Inside a robot's forearm this shaft takes a belt pulley's drive forward to a gearbox, at 1.5 N m and 4,400 rpm, while a 20 mm shaft turns independently through its middle. Measured forward from the rear bearing's rear face, bearings of 30 mm bore and 9 mm width lie at 0 to 9 and 489 to 498 mm. The gearbox hub, also 30 mm in bore, runs from 503 mm to a shoulder at 567.5 mm, with a keyway open from its rear end to 530 mm, for a key centred at 524 mm, and an M4 set screw opposite at 507.5 mm. The pulley, 30 mm in bore and 19.5 mm wide, sits directly behind the rear bearing. Keys are 3 × 3 × 10 mm. The robot is built 800 times a year.

Every seat is 30 mm, so one straight tube serves them all. Hollow shaft steel is sold hardened and ground to size, and the ends, grooves and keyseats remain to be cut.

The bore is 24 mm, which leaves 2 mm all round the inner shaft. The wall is 3 mm, and 1.2 mm remains under a 1.8 mm keyseat, ample for 1.5 N m. Between bearings 489 mm apart such a tube whirls near 19,500 rpm, far above 4,400.

It is 590 mm long and stops 0.5 mm short of the hub's shoulder. Two circlip grooves, ahead of the rear bearing and behind the pulley, hold both as one stack. From the first groove to the rear end the tube is 0.03 mm smaller, as a gap for retaining compound. A keyseat at each end carries the torque, and a shallow flat opposite the front one takes the set screw.

The model, in CadQuery:

```python
"""A4 shaft: the tube from the belt pulley to the gearbox.

It lies along z, from its front end at z = 0 to the rear; the rear bearing's rear face is at z = 567.
"""

import cadquery as cq

FOREARM = 670
LEAD = 0.5  # lead-in chamfers
BOND = 0.03

BULKHEAD = (-75, -60)
BEARINGS = {6201: (12, 32, 10), 6800: (10, 19, 5), 6809: (45, 58, 7), 6900: (10, 22, 6), 6901: (12, 24, 6), 6904: (20, 37, 9), 6906: (30, 47, 9)}
PULLEY_FACE = 11.5
PULLEY_FLANGE = 1.5
A4_BELT_X = -94.5

KEY = (3, 10)
A4_TUBE = (30, 24)
A4_PULLEY_HUB = BULKHEAD[0] - A4_BELT_X - PULLEY_FACE - PULLEY_FLANGE
A4_PULLEY_LENGTH = A4_PULLEY_HUB + PULLEY_FLANGE + PULLEY_FACE
A4_HUB_END = -242
FLAT = 0.8
KEY_DEPTH = 1.8
A4_SHAFT_FRONT = -178
A4_REAR = A4_SHAFT_FRONT + FOREARM
A4_SHAFT_LONG = A4_REAR - A4_BELT_X + 3.5
A4_HUB_SCREW = A4_HUB_END + 4.5
A4_HUB_KEY = -221
A4_PULLEY_AT = A4_REAR - BULKHEAD[0]
CIRCLIPS = {20: (19, 24.2, 1.2), 30: (28.6, 35, 1.5)}
A4_CLIPS = [(A4_PULLEY_AT - BEARINGS[6906][2], -1), (A4_PULLEY_AT + A4_PULLEY_LENGTH, 1)]  # the face that each holds, and the side that it lies on


def grooved(d, *grooves):
    """The outside of a tube through its grooves; each is a circlip's place and whether the tube is turned down, for retaining compound, before and after it."""
    corners = []
    for (face, way), before, after in grooves:
        root, _, thickness = CIRCLIPS[d]
        low, high = sorted((face, face + way * (thickness + 0.1)))
        corners += [((d - BOND * before) / 2, low), (root / 2, low), (root / 2, high), ((d - BOND * after) / 2, high)]
    return corners


A4_SHAFT = [
    (A4_TUBE[1] / 2, 0),
    (A4_TUBE[0] / 2 - LEAD, 0),
    (A4_TUBE[0] / 2, LEAD),
    *grooved(A4_TUBE[0], (A4_CLIPS[0], False, True), (A4_CLIPS[1], True, True)),
    ((A4_TUBE[0] - BOND) / 2, A4_SHAFT_LONG - 0.3),
    ((A4_TUBE[0] - BOND) / 2 - 0.3, A4_SHAFT_LONG),
    (A4_TUBE[1] / 2, A4_SHAFT_LONG),
]

A4_KEYS = (A4_SHAFT_FRONT - A4_HUB_KEY, A4_PULLEY_AT + A4_PULLEY_LENGTH - 7)

# A flat toward +x, for a set screw
flat = (
    cq.Workplane("YZ", origin=(A4_TUBE[0] / 2 - FLAT, 0, A4_SHAFT_FRONT - A4_HUB_SCREW))
    .rect(32, 7)
    .extrude(3)
)

keyseats = (
    cq.Workplane("YZ", origin=(-(A4_TUBE[0] / 2 - KEY_DEPTH), 0, 0))
    .pushPoints([(0, z) for z in A4_KEYS])
    .slot2D(KEY[1], KEY[0], 90)
    .extrude(-3)
)

result = (
    cq.Workplane("XZ")
    .polyline(A4_SHAFT)
    .close()
    .revolve(360, (0, 0, 0), (0, 1, 0))
    .cut(flat)
    .cut(keyseats)
)
```
